- Skeleton of a seated robot's upper body; 5 a year, indoors.
- Datum: waist axis, running fore-aft; x left, y back, z up, mm.
- Waist: leans ±15° at up to 6.1 N m. The servo block swings within 29.3 of the axis. Its 39 mm horn faces forward at y −39, four M3 on a 28 circle. Opposite, a 7 mm pivot spacer spans y 38.4 to 48.4.
- Neck: 6 mm hex rod, z 74 to 134; pocket 26.3 × 20.3, roof z 131.3, screws (±8.5, z 126) from the front.
- Arms, 0.8 kg each: 6 mm hex rods start at (±31.4, 0, 66.2), rise outward at 38°; cross screw 14 from that end.
- Shock eyes, 5 wide, 15 N: (±30, −26, 36), (±37, 0, 47).
- Shell screws: (±73, ±5, 30), (±31, ±5, 120); walls 2.
- USB hub: mounted from behind at y 13, screws z 52, 88. Camera foot: z 40, screws (±10, −30).

Everything meets at one column, so I make the frame in one piece and avoid joints between waist, neck and arms. It is printed in PLA lying on its front cheek. Column and arms then run along the layers, which are stronger than the bonds between them.

Two 10 mm cheeks, 78 mm apart, straddle the waist servo. They are 40 mm wide. Their 1 mm chamfers leave a flat 38 mm wide, so the 39 mm horn overhangs it by 0.5 mm on each side; that is enough, since the horn's screws stand on a 28 mm circle. The bridge starts at z 32, which leaves 2.7 mm over the swinging block, and is 8 mm thick.

The column is 26 mm square and narrows in depth to a 26 × 20 mm tenon, which stops the neck from turning. Each shoulder rod enters a slanted 17 × 18 mm boss for 33 mm, and the cross screw keeps it from pulling out. Forked ears hold the shoulder shocks' eyes from both sides. Side arms and a top bar end 0.15 mm short of the shell, so that its screws pull it onto solid plastic.

CAD program (FreeCAD, mm):

```python
"""Chest frame."""

import math
import FreeCAD as App
import Part
from FreeCAD import Vector

SHOULDER_X, SHOULDER_Z, SHOULDER_SLOPE = 122, 137, 38
GIANT_HORN_TOP, GIANT_HORN_D, GIANT_CIRCLE = 25.6, 39, 28  # quarter-scale servo
BIG_HALF, BIG_CHEEK, BIG_GAP, BIG_BUSH = 39, 10, 0.6, (7, 4.3, 10)
SADDLE_T, SADDLE_W, SADDLE_ARC = 1.5, 2.5, 110  # the rim on a cheek that the horn stops against
WALL = 2
PLAY = 0.3
SLIP = 0.15
END_PLAY = 0.4
LEAD_IN = 0.6
PILOT = {2.9: 2.3}
CLEAR_M3 = 3.4
HEAD_BORE = 6.2
PIVOT_BORE = 8.6
ROD_AF = 6
ROD_FLOOR = 3
ROD_CROSS = 14
SHOULDER_ROD = 75
PELVIS_R = 21
WAIST_SHOCK_X, WAIST_SHOCK_Y, WAIST_SHOCK_Z = 30, -26, (-53, 36)
CHEST_ROWS = [(6, 73, 65, 8, 15), (64, 73, 65, 8, 15), (115, 57, 53, 5, 14), (120, 52, 48, 5, 11)]
CHEST_BRIDGE, COLUMN, CHEST_BOSS, CHEST_BOSS_HALF = (32, 40), 13, 82, 8.5
CHEST_PAIR = 5
CHEST_SIDE_Z = 30
CHEST_TOP_X = 31
HUB_Z = 70
HUB_SCREW = 18
SHOULDER_ROD_END = 40
SHOULDER_ANCHOR = (37, 47)
EAR_Y = (-7.5, 9)
EAR_GRIP = 7
TENON_HALF, TENON_TOP, TENON_SCREW, TENON_GRIP = 10, 131, (8.5, 126), 4  # the chest frame's tenon in the neck block
NECK_ROD_FOOT = 74
EYE_W = 5
EYE_ROOM = EYE_W / 2 + PLAY
X, Y, Z = Vector(1, 0, 0), Vector(0, 1, 0), Vector(0, 0, 1)


def site(x, y, z, up=Z):
    """A place whose z points along up; for a screw, the middle of the face under its head."""
    x_dir = Y if abs(up.x) > 0.5 else X
    return App.Placement(Vector(x, y, z), App.Rotation(x_dir, up.cross(x_dir), up, "ZXY"))


def polar(radius, angle):
    return radius * math.cos(math.radians(angle)), radius * math.sin(math.radians(angle))


def horn_sites(place, grip, clock=45):
    return [place * site(*polar(GIANT_CIRCLE / 2, clock + 90 * k), GIANT_HORN_TOP + grip) for k in range(4)]


def side_pairs(half, pair, z, y=0):
    return [site(s * half, y + k * pair, z, X * s) for s in (1, -1) for k in (1, -1)]


ROLL_SERVO = site(0, GIANT_HORN_TOP - BIG_HALF, 0, -Y)  # the waist's servo
PIVOT = ROLL_SERVO * site(0, 0, GIANT_HORN_TOP - 2 * BIG_HALF + BIG_GAP - BIG_BUSH[2], -Z)  # across the fork from the horn
WAIST_SHOCK_HIGH = [site(s * WAIST_SHOCK_X, WAIST_SHOCK_Y - EYE_ROOM, WAIST_SHOCK_Z[1], -Y) for s in (1, -1)]
SLANT = site(SHOULDER_X, 0, SHOULDER_Z, Vector(-polar(1, SHOULDER_SLOPE)[0], 0, -polar(1, SHOULDER_SLOPE)[1]))  # z runs down the shoulder's rod
SLANT_SCREW = site(-6, 0, SHOULDER_ROD_END + SHOULDER_ROD - ROD_CROSS, -X)
ANCHOR_SCREW = site(SHOULDER_ANCHOR[0], -EAR_GRIP, SHOULDER_ANCHOR[1], -Y)
CHEST_SIDE_SCREWS = side_pairs(CHEST_ROWS[0][1], CHEST_PAIR, CHEST_SIDE_Z)
CHEST_TOP_SCREWS = [site(s * CHEST_TOP_X, k * CHEST_PAIR, CHEST_ROWS[-1][0]) for s in (1, -1) for k in (1, -1)]
CAMERA_FOOT_SCREWS = [site(s * 10, -30, CHEST_BRIDGE[1] + 3) for s in (1, -1)]
HUB_SCREWS = [site(0, COLUMN + 2.5, HUB_Z + s * HUB_SCREW, Y) for s in (1, -1)]
TENON_SCREWS = [site(s * TENON_SCREW[0], -TENON_HALF - TENON_GRIP, TENON_SCREW[1], -Y) for s in (1, -1)]


def flipped(place):
    """The same place on the robot's other side."""
    vectors = (place.Base, place.Rotation.multVec(X), place.Rotation.multVec(Z))
    base, x_dir, up = [Vector(-v.x, v.y, v.z) for v in vectors]
    return App.Placement(base, App.Rotation(x_dir, up.cross(x_dir), up, "ZXY"))


def placed(shape, place):
    return shape.transformed(place.toMatrix())


def prism_edges(solid, axis, lengthwise):
    """The edges of a prism that run along its axis, or those round its two ends."""
    return [e for e in solid.Edges if (abs(e.tangentAt(e.FirstParameter).dot(axis)) > 0.5) == lengthwise]


def tongue(radius, to, span, centre=(0, 0), up=1):
    """A bar with a round end about centre, that runs so far up (1) or down (-1), between the limits span in y."""
    x, z = centre
    y = span[0]
    a, b = Vector(x - radius, y, z + up * to), Vector(x - radius, y, z)
    c, d = Vector(x + radius, y, z), Vector(x + radius, y, z + up * to)
    wire = Part.Wire([
        Part.LineSegment(a, b).toShape(),
        Part.Arc(b, Vector(x, y, z - up * radius), c).toShape(),
        Part.LineSegment(c, d).toShape(),
        Part.LineSegment(d, a).toShape(),
    ])
    return Part.Face(wire).extrude(Y * (span[1] - span[0]))


def block(x, y, z, radius=0, axis=Z, edge=0):
    """A box between limits, its edges along axis rounded; edge chamfers both ends."""
    x, y, z = sorted(x), sorted(y), sorted(z)
    solid = Part.makeBox(x[1] - x[0], y[1] - y[0], z[1] - z[0], Vector(x[0], y[0], z[0]))
    if radius:
        solid = solid.makeFillet(radius, prism_edges(solid, axis, True))
    if edge:
        solid = solid.makeChamfer(edge, prism_edges(solid, axis, False))
    return solid


def pegs(places, d, span):
    """A cylinder along the z of each place."""
    low, high = sorted(span)
    return [placed(Part.makeCylinder(d / 2, high - low, Vector(0, 0, low)), p) for p in places]


def pilots(places, screw, length):
    """Holes for thread-forming screws of that size and length."""
    return pegs(places, PILOT[screw], (0, -length - 1))


def passes(places, depth, d=CLEAR_M3, head=0, above=0):
    """Clearance holes, counterbored for the head if asked."""
    holes = pegs(places, d, (0.5, -depth))
    if head:
        holes += pegs(places, head, (0, above))
    return holes


def mouths(places, d, size=LEAD_IN):
    """Lead-ins of round bores that open at these places."""
    return [placed(Part.makeCone(d / 2, d / 2 + size, size, Vector(0, 0, -size)), p) for p in places]


def bush_bore(place):
    """The bore that turns on the spacer, and a spot face that leaves end play under the screw's head."""
    return (pegs([place], BIG_BUSH[0] + PLAY, (1, -BIG_BUSH[2]))
            + pegs([place], PIVOT_BORE, (1, -END_PLAY))
            + mouths([place * site(0, 0, -END_PLAY)], BIG_BUSH[0] + PLAY, PLAY))


def horn_holes(place, thickness):
    """Four screws round the access hole of the horn's centre screw."""
    return (passes(horn_sites(place, thickness), thickness + 0.5)
            + pegs([place * site(0, 0, GIANT_HORN_TOP)], 9, (-0.5, thickness + 0.1)))


def spare_holes(place, thickness):
    """The other four holes of a giant horn's pattern."""
    return passes(horn_sites(place, thickness, 0), thickness + 0.5, 2.5)


def saddle():
    """A rim on the cheek, above the horn: the horn slides up to it, and then stands under its screws."""
    inner = GIANT_HORN_D / 2 + SLIP

    def point(radius, angle):
        x, z = polar(radius, 90 + angle)
        return Vector(x, -BIG_HALF, z)

    a, b, c = [point(inner + SADDLE_W, k * SADDLE_ARC / 2) for k in (-1, 0, 1)]
    d, e, f = [point(inner, k * SADDLE_ARC / 2) for k in (1, 0, -1)]
    rim = Part.Wire([
        Part.Arc(a, b, c).toShape(),
        Part.LineSegment(c, d).toShape(),
        Part.Arc(d, e, f).toShape(),
        Part.LineSegment(f, a).toShape(),
    ])
    return Part.Face(rim).extrude(Y * SADDLE_T)


def hexagon(flats, z=0):
    radius = flats / 2 / math.cos(math.radians(30))
    points = [Vector(*polar(radius, 30 + 60 * k), z) for k in range(6)]
    return Part.makePolygon(points + points[:1])


def rod_socket(place, depth, bore=0):
    """A blind hex socket that opens along the place's z; behind the floor, the counterbore of the screw that draws the rod in."""
    socket = Part.Face(hexagon(ROD_AF + PLAY)).extrude(Z * (depth + 0.1))
    # a lead-in at the mouth
    flare = Part.makeLoft([hexagon(ROD_AF + PLAY, depth - LEAD_IN), hexagon(ROD_AF + PLAY + 2 * LEAD_IN, depth)], True)
    holes = [placed(socket, place), placed(flare, place)]
    if bore:
        holes += pegs([place], CLEAR_M3, (0.1, -ROD_FLOOR))
        holes += pegs([place], HEAD_BORE, (-ROD_FLOOR, -ROD_FLOOR - bore))
    return holes


def cheeks(radius, to, inside, thickness):
    """Their chamfers lead the block in."""
    solids = []
    for span in ((inside[0] - thickness, inside[0]), (inside[1], inside[1] + thickness)):
        solid = tongue(radius, to, span)
        solids.append(solid.makeChamfer(1, prism_edges(solid, Y, False)))
    return solids


def both(half):
    return -half, half


side, top = CHEST_ROWS[0][1] - WALL - SLIP, CHEST_ROWS[-1][0] - WALL - SLIP
rod_end = SHOULDER_ROD_END + SHOULDER_ROD

solids = cheeks(PELVIS_R - 1, CHEST_BRIDGE[1], both(BIG_HALF), BIG_CHEEK)
solids += [
    block(both(PELVIS_R - 1), both(BIG_HALF + 1), CHEST_BRIDGE),
    block(both(COLUMN), both(COLUMN), (CHEST_BRIDGE[0], top), radius=2),
    block(both(COLUMN), both(TENON_HALF), (top - 1, TENON_TOP), radius=2, edge=LEAD_IN),  # it clocks the neck
    block(both(side), both(EAR_Y[1]), CHEST_BRIDGE),
    block(both(CHEST_TOP_X + 5), both(EAR_Y[1]), (top - 9, top)),
    block(both(WAIST_SHOCK_X + 5), (WAIST_SHOCK_Y + EYE_ROOM, -COLUMN), CHEST_BRIDGE, radius=3, axis=Y),
    saddle(),
]
holes = []

for s, turn in ((1, lambda p: p), (-1, flipped)):
    solids.append(block((s * side, s * (side - 9)), both(EAR_Y[1]), (CHEST_SIDE_Z - 5, CHEST_BRIDGE[1])))
    anchor = (s * SHOULDER_ANCHOR[0], SHOULDER_ANCHOR[1])
    for y in ((-EAR_Y[1], -EYE_ROOM), (EYE_ROOM, EAR_Y[1])):
        solids.append(tongue(5, SHOULDER_ANCHOR[1] - CHEST_BRIDGE[1] + 1, y, anchor, -1))
    boss = Part.makeBox(2 * EAR_Y[1], 2 * CHEST_BOSS_HALF, 66, Vector(-EAR_Y[1], -CHEST_BOSS_HALF, CHEST_BOSS))
    solids.append(placed(boss, turn(SLANT)))
    holes += rod_socket(turn(SLANT) * site(0, 0, rod_end, -Z), rod_end - CHEST_BOSS)
    holes += passes([turn(SLANT * SLANT_SCREW)], 12, head=HEAD_BORE, above=4)
    holes += passes([turn(ANCHOR_SCREW)], EAR_GRIP, head=HEAD_BORE, above=3)
    holes += pilots([turn(ANCHOR_SCREW)], 2.9, 16)

holes += horn_holes(ROLL_SERVO, BIG_CHEEK)
holes += spare_holes(ROLL_SERVO, BIG_CHEEK)
holes += bush_bore(PIVOT)
holes += rod_socket(site(0, 0, NECK_ROD_FOOT), TENON_TOP - NECK_ROD_FOOT, 50)
holes += pilots(TENON_SCREWS, 2.9, 16)
holes += pilots(CHEST_SIDE_SCREWS + CHEST_TOP_SCREWS + HUB_SCREWS, 2.9, 8.8)
holes += pilots(WAIST_SHOCK_HIGH + CAMERA_FOOT_SCREWS, 2.9, 13)

frame = solids[0].multiFuse(solids[1:]).removeSplitter()
for hole in holes:
    frame = frame.cut(hole)

result = frame.removeSplitter()
Part.show(result)
```
